Design the coloured face of a guitar pedal. It lies on the housing's flat metal top, which measures 55 x 107 mm; its centre is the datum, with y away from the player.

What comes up through it:
- M5 toggles at (±21, 9). Their nuts, 7 mm across flats, press on the face with 150 N each, and their threads allow it 2.4 mm of thickness.
- Pot nuts on 12 mm washers at (±18.5, 33) and (0, 12.5). They must clamp the metal, not the face. 15 mm knobs cover them.
- A 5 mm lamp at (0, 45).
- An M12 footswitch at (0, -21). Its nut, 19 mm across flats with a 13 mm mouth, presses with 400 N when stamped on.

The face should be bright green, let the metal show through, and keep its colour when shoes scrape it. Indoor use; 3,000 a year.

Colour that survives scraping has to go right through, so I choose clear green acrylic, laser cut from 2 mm sheet. That is within the 2.4 mm the toggles allow, and laser cutting needs no tooling.

Acrylic crazes, so I keep pressure under 10 MPa. Round a 5.3 mm hole the toggle nut bears on about 20 mm², which gives 7.6 MPa. That is why those holes are close fitting. The footswitch nut has some 180 mm² outside its mouth, or 2.2 MPa, and its hole is 12.5 mm.

The holes over the pots are 13 mm: they clear the 12 mm washers and stay hidden under the knobs. The lamp gets 6 mm.

The outline is 54.5 x 105 mm with 3 mm corners, just inside the flat. The narrowest web, beside the outer pot holes, is 2.25 mm, still more than the thickness.

CAD program (CadQuery, mm):

```python
"""Faceplate."""

import cadquery as cq

PLATE_W, PLATE_L, PLATE_R, PLATE_T = 54.5, 105, 3, 2
POTS = {"Volume": (-18.5, 33, -1), "Tone": (0, 12.5, 1), "Drive": (18.5, 33, -1)}  # x, y, the legs' way along y
TOGGLES = {"Boost": (-21, 9, 1), "Mode": (21, 9, -1)}  # x, y, lever toward (1) or from (-1) the player
TOGGLES_AT = [at[:2] for at in TOGGLES.values()]
LAMP_AT, STOMP_AT = (0, 45), (0, -21)
PANEL_HOLES = [  # places, diameter in the body, diameter in the faceplate
    (TOGGLES_AT, 5.4, 5.3),
    ([LAMP_AT], 5.4, 6),
    ([at[:2] for at in POTS.values()], 7.5, 13),  # the pots' nuts clamp the metal, inside the faceplate's holes
    ([STOMP_AT], 12.2, 12.5),
]

plate = cq.Workplane("XY").rect(PLATE_W, PLATE_L).extrude(PLATE_T).edges("|Z").fillet(PLATE_R)
for places, _, d in PANEL_HOLES:
    holes = cq.Workplane("XY").pushPoints(places).circle(d / 2).extrude(PLATE_T)
    plate = plate.cut(holes)

result = plate
```
